This is the outward half of a toy robot's left upper arm. It should look like metal beside white shells. Datum: the shoulder's lift axis, which runs fore and aft, and the arm's mid-plane, where the inner half joins.

The arm's top turns in a slot 31.6 mm wide, on two 19.4 mm pivots that reach in from its sides to 11.9 mm from the middle. A gearbox inside extends 11.6 mm outwards, from 9.4 mm above the axis to 34.5 mm below, and from 9.6 mm in front of it to 11.6 mm behind. The leads of the shoulder's lift drive and of the elbow's drive pass in front of it, beside the mid-plane.

The elbow axis runs sideways, 66 mm down. The forearm's cheeks stand 16.3 mm out there, with a 9.4 mm bore. Its drive ends in a plate 3 mm thick, from 11.3 to 14.3 mm out, with two lugs 3.0 mm wide reaching 9.5 mm to front and rear of the axis. It must turn your part without play. The forearm's own gearbox fills the middle up to 9.9 mm out, 11.6 mm to front and rear of the elbow axis and 9.4 mm above it, and swings up to 85 degrees forward with the forearm.

When a child forces the arm, either drive can pass on up to 0.2 N m. Quantity: 100,000 a year, from moulds without slides.

The shoulder pivots lie in the joint plane, so this half needs only half-round seats for them, 19.8 mm across, which the mould forms without slides. ABS suits this and takes the silver spray. The bearing places are masked.

The arm is 31 mm wide in the 31.6 mm slot. Two 0.7 mm ribs, 15 and 29 mm below the lift axis, hold the gearbox; the lower one takes about 0.2 / 0.029 = 7 N. A third, short one stops its lower end. With their draft all three are 0.96 mm thick where they meet the 1.6 mm wall, 60% of it. Ribs of 1.2 mm at the free edge would be 1.46 mm there, or 91%, and leave sink marks in the silver face. Over the gearbox the lower rib's edge is 0.9 mm thick, so even 3 mm of its length bears the 7 N with 7 / 2.7 = 2.6 MPa, which is little for ABS.

At the elbow a round boss is hollowed to 16.2 mm and notched for the drive plate. The notches are 2.9 mm wide, so the 3.0 mm lugs press in without play. They bear about 8.8 mm from the axis, with 0.2 / 0.0176 = 11 N each. Outside, a hollow 9 mm stub runs in the forearm's bore.

One screw boss, 45 mm down, draws the halves together, and the forearm's cheeks hold them at the elbow.

CAD program (build123d, mm):

```python
"""Left upper arm outer."""

import math
from bisect import bisect
from collections import namedtuple
from functools import cache
from itertools import accumulate
from build123d import *

WALL = 1.8
ARM_RIB, THIN_RIB = 0.7, 1  # this part's ribs have the first width at their free edge, and 60% of the wall where they meet it
DRAFT = 0.02
PIN_DRAFT, LEAST_DRAFT = 0.011, 0.009
FLANK = 0.06
END_DRAFT = 0.025
PLAY = 0.2
FAR = 66
SUNK = 2
SECTIONS = 20
WELL_D = 4.8
TUBE_D = 7.4
WELL_FLOOR = 3
BOSS_D = 4.4
SPIGOT = 1.2
PILOT_D = 1.75
PILOT_DEPTH = 9.5
PILOT_MOUTH = 1.85
CLEAR_D = 2.5
UPPER_ARM_LENGTH = 66
CASE_NOSE = 9.4
CASE_TAIL = 34.5
CASE_HALF = 11.6
CASE_T = 21.2
DOG_Z = 1.4
DOG_T = 3
LUG_W = 3
SOCKET_D = 16.2
Form = namedtuple("Form", "way outside room pegs bores", defaults=(None, (), ()))


class Way(namedtuple("Way", "u v h origin", defaults=((0, 0, 0),))):
    def __call__(self, u, v, h):
        return Vector(self.origin) + Vector(self.u) * u + Vector(self.v) * v + Vector(self.h) * h

    def along_u(self):
        return Way(self.v, self.u, self.h, self.origin)

    def raised(self, h):
        return Way(self.u, self.v, self.h, tuple(self(0, 0, h)))


def sideways(side):
    return Way((0, 1, 0), (0, 0, 1), (side, 0, 0))


def join(*solids):
    add(list(solids), clean=False)


def cut(*solids):
    add(list(solids), clean=False, mode=Mode.SUBTRACT)


def polar(radius, angle, centre=(0, 0)):
    return centre[0] + radius * math.cos(math.radians(angle)), centre[1] + radius * math.sin(math.radians(angle))


def rect(u0, u1, v0, v1, r=0):
    return [(u0, v0, r), (u1, v0, r), (u1, v1, r), (u0, v1, r)]


def bar(a, b, width, r=0):
    side = (Vector(*b) - Vector(*a)).normalized().cross(Vector(0, 0, width / 2))
    return [(p[0] + k * side.X, p[1] + k * side.Y, r) for p, k in ((a, 1), (b, 1), (b, -1), (a, -1))]


def outline(way, corners, h, grow=0):
    """A closed wire at height h through corners (u, v, radius), offset outward by grow."""
    spots = [Vector(*c[:2]) for c in corners]
    hand = math.copysign(1, sum(a.cross(b).Z for a, b in zip(spots, spots[1:] + spots[:1])))
    bends = []
    for k, spot in enumerate(spots):
        a, b = (spot - spots[k - 1]).normalized(), (spots[(k + 1) % len(spots)] - spot).normalized()
        spot = spot + (a + b).cross(Vector(0, 0, hand)) * (grow / (1 + a.dot(b)))
        r = corners[k][2] if len(corners[k]) > 2 else 0
        if r:
            r, half = max(r + grow * math.copysign(1, a.cross(b).Z * hand), 0.15), math.acos(a.dot(b)) / 2
            bend = [spot - a * r * math.tan(half), spot + (b - a).normalized() * r * (1 / math.cos(half) - 1), spot + b * r * math.tan(half)]
        bends.append([way(p.X, p.Y, h) for p in (bend if r else [spot])])
    edges = []
    for bend, following in zip(bends, bends[1:] + bends[:1]):
        edges += [Edge.make_three_point_arc(*bend)] if len(bend) > 1 else []
        edges.append(Edge.make_line(bend[-1], following[0]))
    return Wire(edges)


def stack(way, corners, *levels):
    """An outline carried through levels (h, grow)."""
    return Solid.make_loft([outline(way, corners, h, grow) for h, grow in levels], ruled=True)


def pad(way, corners, h0, h1, grow=0, true_at=None, draft=DRAFT):
    """A drafted extrusion that narrows along the pull; it has the outline's size at true_at."""
    true_at = h0 if true_at is None else true_at
    return stack(way, corners, *((h, grow - draft * (h - true_at)) for h in (h0, h1)))


def pocket(way, corners, h0, h1=FAR, grow=0):
    """A drafted extrusion that widens along the pull: a recess in the outside, or a rib that stands in the room."""
    return pad(way, corners, h0, h1, grow, draft=-DRAFT)


def thin_rib(way, a, b, h0=0.2, width=THIN_RIB):
    return pad(way, bar(a, b, width), h0, FAR, draft=-LEAST_DRAFT)


def turned(way, at, *profile):
    """A solid of revolution about the pull through (radius, h); a third number bows the line to that point by so much."""
    spots = ([(0, profile[0][1])] if profile[0][0] else []) + list(profile) + ([(0, profile[-1][1])] if profile[-1][0] else [])
    place = lambda p: way(at[0] + p.X * 0.6, at[1] + p.X * 0.8, p.Y)
    edges = []
    for start, end in zip(spots[-1:] + spots, spots):
        a, b = Vector(*start[:2]), Vector(*end[:2])
        if len(end) > 2:
            edges.append(Edge.make_three_point_arc(place(a), place((a + b) / 2 + (b - a).normalized().cross(Vector(0, 0, end[2]))), place(b)))
        else:
            edges.append(Edge.make_line(place(a), place(b)))
    return Solid.revolve(Face(Wire(edges)), 360, Axis(way(*at, 0), way.h))


def taper(d):
    return PIN_DRAFT if d < 12 else END_DRAFT


def pin(way, at, d, h0, h1):
    """A round pad, d across at its tip h1."""
    return turned(way, at, (d / 2 + taper(d) * (h1 - h0), h0), (d / 2, h1))


def boss(way, at, d, h0, h1=FAR):
    """A round pocket or boss, d across at h0."""
    return turned(way, at, (d / 2, h0), (d / 2 + taper(d) * (h1 - h0), h1))


def journal(way, a, b, d, lean=DRAFT, sunk=SUNK):
    """The upper half of a cylinder from a to b in the parting plane; its end faces lean in by the draft."""
    along = (Vector(*b) - Vector(*a)).normalized()
    across, ends = along.cross(Vector(0, 0, 1)), []
    for end, inward in ((Vector(*a), lean), (Vector(*b), -lean)):
        spots = [(d / 2 + sunk * 0.1, -sunk), (d / 2, 0), (0, d / 2), (-d / 2, 0), (-d / 2 - sunk * 0.1, -sunk)]
        p = [way(*tuple(end + across * s + along * (inward * h))[:2], h) for s, h in spots]
        ends.append(Wire([Edge.make_line(p[0], p[1]), Edge.make_three_point_arc(*p[1:4]), Edge.make_line(p[3], p[4]), Edge.make_line(p[4], p[0])]))
    return Solid.make_loft(ends, ruled=True)


def fair(rows, count=160):
    """Many rows on curves that pass through the given ones and never overshoot them."""
    steps = [math.dist(a[:4], b[:4]) for a, b in zip(rows, rows[1:])]
    rates = [[(q - p) / s for p, q in zip(a, b)] for a, b, s in zip(rows, rows[1:], steps)]
    slopes = [rates[0], *([2 * p * q / (p + q) if p * q > 0 else 0 for p, q in zip(a, b)] for a, b in zip(rates, rates[1:])), rates[-1]]
    starts, out = [0, *accumulate(steps)], []
    for i in range(count):
        run = starts[-1] * i / (count - 1)
        k = min(bisect(starts, run), len(steps)) - 1
        t, s = (run - starts[k]) / steps[k], steps[k]
        out.append([(1 + 2 * t) * (1 - t) ** 2 * a + t * (1 - t) ** 2 * s * p + t * t * (3 - 2 * t) * b + t * t * (t - 1) * s * q for a, b, p, q in zip(rows[k], rows[k + 1], slopes[k], slopes[k + 1])])
    return out


def row_at(rows, keys, key):
    k = min(max(bisect(keys, key), 1), len(keys) - 1)
    t = min(max((key - keys[k - 1]) / (keys[k] - keys[k - 1]), 0), 1)
    return [a + (b - a) * t for a, b in zip(rows[k - 1], rows[k])]


def inset_rows(rows, inset, open_ends):
    """The rows of the surface that lies inset inside these (outside, if negative)."""
    keys, pick = [r[0] for r in rows], min if inset > 0 else max
    first, last = (keys[k] + way * (-1 if is_open else inset) for k, way, is_open in ((0, 1, open_ends[0]), (-1, -1, open_ends[1])))
    out = []
    for key in keys:
        v = first + (last - first) * (key - keys[0]) / (keys[-1] - keys[0])
        near = [(row_at(rows, keys, v + abs(inset) * math.sin(t)), inset * math.cos(t)) for t in (k * math.pi / 24 for k in range(-12, 13))]
        u0, u1, h = (way * pick(way * r[i] - d for r, d in near) for i, way in ((1, -1), (2, 1), (3, 1)))
        own = row_at(rows, keys, v)
        shrink = [(u1 - u0) / (own[2] - own[1]), h / own[3]] * 2
        out.append([v, u0, u1, h, *(c * min(s, 1 - 0.35 * inset / max(c, 2)) for c, s in zip(own[4:], shrink))])
    return out


Skin = namedtuple("Skin", "rows soft crown", defaults=(0.66, 0.02))


@cache
def body(way, skin, inset=0, open_ends=(False, False), sunk=SUNK):
    """Half a sculpted body, lofted along v. A row is (v, u0, u1, height, then the width and height of the bevel at u0 and at u1),
    or (v, half width, height, bevel width, bevel height). soft blends the bevels; crown lifts the middle."""
    rows = fair(sorted(r if len(r) == 8 else (r[0], -r[1], r[1], r[2], *r[3:], *r[3:]) for r in skin.rows))
    middle, length = (rows[0][0] + rows[-1][0]) / 2, (rows[-1][0] - rows[0][0]) / 2
    rows = inset_rows(rows, inset, open_ends) if inset else rows
    run = [0, *accumulate(math.hypot(b[0] - a[0], max(abs(q - p) for p, q in zip(a[1:4], b[1:4]))) for a, b in zip(rows, rows[1:]))]
    sections = []
    for k in range(SECTIONS):
        v, u0, u1, h, a0, b0, a1, b1 = row_at(rows, run, run[-1] * k / (SECTIONS - 1))
        drop = skin.crown * (u1 - u0 - a0 - a1)
        corners = [Vector(*c) for c in ((u0 - FLANK * sunk, -sunk), (u0 + FLANK * (h - b0), h - b0), (u0 + a0, h - drop), (u1 - a1, h - drop), (u1 - FLANK * (h - b1), h - b1), (u1 + FLANK * sunk, -sunk))]
        poles = [corners[0]]
        for i in range(1, 5):
            before, after = (corners[i] + (corners[j] - corners[i]) * skin.soft / 2 for j in (i - 1, i + 1))
            poles += [before + Vector(0, drop * skin.soft * (i == 3)), corners[i], after + Vector(0, drop * skin.soft * (i == 2))]
            poles += [Vector((u0 + a0 + u1 - a1) / 2, h)] * (i == 2)
        spots = [way(p.X, v - END_DRAFT * p.Y * (v - middle) / length, p.Y) for p in [*poles, corners[-1]]]
        knots = [0] * 3 + list(range(len(spots) - 2)) + [len(spots) - 3] * 3
        sections.append(Wire([Edge.make_bspline(spots, knots, 3), Edge.make_line(spots[-1], spots[0])]))
    return Solid.make_loft(sections)


def hollow(way, skin, wall=WALL, open_ends=(False, False)):
    return body(way, skin, wall, open_ends, SUNK - 1)


def below(way, h=0):
    return pad(way, rect(-500, 500, -500, 500), h - 100, h, draft=0)


def wells(way, spots):
    return [boss(way, at, WELL_D, WELL_FLOOR) for at in spots]


def well_tubes(way, spots):
    return [boss(way, at, TUBE_D, 0.1) for at in spots]


def well_holes(way, spots):
    return [turned(way, at, (BOSS_D / 2 + 0.4, -0.5), (BOSS_D / 2 + 0.1, 0.4), (BOSS_D / 2 + 0.1, SPIGOT), (CLEAR_D / 2, SPIGOT), (CLEAR_D / 2, WELL_FLOOR + 0.5)) for at in spots]


def bosses(way, spots, h=-SPIGOT):
    return [boss(way, at, BOSS_D, h) for at in spots]


def pilots(way, spots, h=-SPIGOT, depth=PILOT_DEPTH):
    return [pin(way, at, PILOT_D - 0.1, h - 0.3, h + depth) for at in spots]


def cored_pilots(way, spots, floors, h=-SPIGOT):
    """Pilots that run on to their floors, close under the wall, so that no boss is solid."""
    return [turned(way, at, (PILOT_MOUTH / 2, h - 0.3), (PILOT_MOUTH / 2 - LEAST_DRAFT * (floor - h), floor)) for at, floor in zip(spots, floors)]


def spigots(way, spots):
    return tuple(boss(way, at, BOSS_D, -SPIGOT, 0) - turned(way, at, (PILOT_D / 2 + 0.4, -SPIGOT - 0.1), (PILOT_D / 2 + 0.12, 0.1)) for at in spots)


def screw_room(way, spots, has_wells, floors=None, reach=0):
    """Adds the tubes or bosses of a half's screws to the room that is being built."""
    if has_wells:
        cut(*well_tubes(way, spots))
        if not reach:
            join(*well_holes(way, spots))
    else:
        cut(*bosses(way, spots, reach - SPIGOT))
        join(*(cored_pilots(way, spots, floors, reach - SPIGOT) if floors else pilots(way, spots, reach - SPIGOT)))


def dog_socket(way, at, tip):
    """The steel that hollows a round socket whose mouth is at h = tip, and notches it for the drive dog's lugs."""
    seat = tip + DOG_Z + DOG_T - 0.3
    return [pin(way, at, SOCKET_D, tip - 0.5, seat + 0.2), pad(way, bar(polar(11.2, 0, at), polar(11.2, 180, at), LUG_W - 0.1), tip - 0.4, seat, draft=0)]


def cradle(way, spot, top, across, stop=None, stations=(15, 29), start=0.2, width=THIN_RIB):
    """Ribs that hold a gearbox. spot(x, s) maps its length and the size across to (u, v); top is its height in this half."""
    room = pad(way, [spot(x, s) for x, s in ((-CASE_NOSE, across[0]), (CASE_TAIL, across[0]), (CASE_TAIL, across[1]), (-CASE_NOSE, across[1]))], -1, top + 0.1, 0.05, top, PIN_DRAFT)
    lines = [(spot(x, across[0] - across[2]), spot(x, across[1] + across[3])) for x in stations]
    lines += [(spot(stations[-1], s), spot(CASE_TAIL + 2.5, s)) for s in stop or ()]
    return [thin_rib(way, *line, start, width) - room for line in lines]


LIFT_BOX_Y, LIFT_PIVOT_D = 11.6, 19.4
ELBOW = (0, -UPPER_ARM_LENGTH)
UPPER_ARM = Skin(((-81, -4, 4, 15.5, 1, 1, 1, 1), (-78.5, -9, 9, 16, 1.5, 1.5, 1.5, 1.5), (-73, -13.6, 13.6, 16, 2, 2, 2, 2), (-66, -15.4, 15.4, 16, 2.5, 2.5, 2.5, 2.5), (-48, -15.5, 15.5, 16.3, 5, 5, 5, 5),
                  (-24, -15.5, 15.5, 16.3, 5, 5, 5, 5), (-10, -15.5, 15.5, 16.2, 3, 3, 3, 3), (0, -15.5, 15.5, 16, 2, 2, 2, 2), (8, -15.4, 15.4, 13.8, 2, 2, 2, 2), (13, -15.2, 15.2, 9.2, 2, 2, 2, 2), (15.5, -15, 15, 4, 1.5, 1.5, 1.5, 1.5)), 0.3, 0.01)
ARM_WALL = 1.6
UPPER_ARM_SCREWS, UPPER_ARM_FLOORS, BARREL_SEAM = [(-4, -45)], (14.8,), rect(-20, 20, -24.5, -23.5)
ELBOW_MOUTH = [(22, -90), (22, -76), (12.3, -70.5), (12.3, -66), (0, -53.8), (-25, -54.6), (-25, -90)]
ELBOW_BOX_X, ELBOW_PIVOT_D, ELBOW_PIVOT_END = 9.9, 9, 19.5


@cache
def upper_arm_form(side):
    way, inner = sideways(side), side < 0
    with BuildPart() as outside:
        join(body(way, UPPER_ARM))
        cut(pocket(way, BARREL_SEAM, -1, 20) - body(way, UPPER_ARM, 0.4, sunk=1.5))
        join(turned(way, ELBOW, (ELBOW_PIVOT_D / 2, 15), (ELBOW_PIVOT_D / 2 - 0.05, ELBOW_PIVOT_END - 0.5), (ELBOW_PIVOT_D / 2 - 0.5, ELBOW_PIVOT_END)))
        cut(below(way), boss(way, ELBOW, ELBOW_PIVOT_D - 3.2, 16.2, 21), *(wells(way, UPPER_ARM_SCREWS) if inner else ()))
    with BuildPart() as room:
        join(hollow(way, UPPER_ARM, ARM_WALL))
        cut(*cradle(way, lambda x, t: (LIFT_BOX_Y + t, -x), CASE_HALF, (-CASE_T, 0, 6, 6), (-16.5,), width=ARM_RIB))
        screw_room(way, UPPER_ARM_SCREWS, inner, UPPER_ARM_FLOORS)
        join(pad(way, ELBOW_MOUTH, -0.6, CASE_T - ELBOW_BOX_X + 0.5, true_at=12), pad(way, rect(-14, -11.2, -32, -12), -0.5, 2.8))
        if inner:
            join(pad(way, rect(-13.2, -9.2, -4, 9, 1.5), 8, 18), pad(way, rect(-25, 3, -90, ELBOW[1] + 1), 8, CASE_T - ELBOW_BOX_X + 2.2))
        else:
            cut(boss(way, ELBOW, LIFT_PIVOT_D, ELBOW_BOX_X + 0.3))
            join(*dog_socket(way, ELBOW, ELBOW_BOX_X + 0.3))
        join(journal(way, (-18, 0), (18, 0), LIFT_PIVOT_D + 2 * PLAY, sunk=0.5))
    return Form(way, outside.part, room.part, () if inner else spigots(way, UPPER_ARM_SCREWS))


form = upper_arm_form(1)

with BuildPart() as piece:
    add(form.outside)
    if form.room:
        cut(form.room)
    if form.pegs:
        join(*form.pegs)
    if form.bores:
        cut(*form.bores)

result = piece.part
```
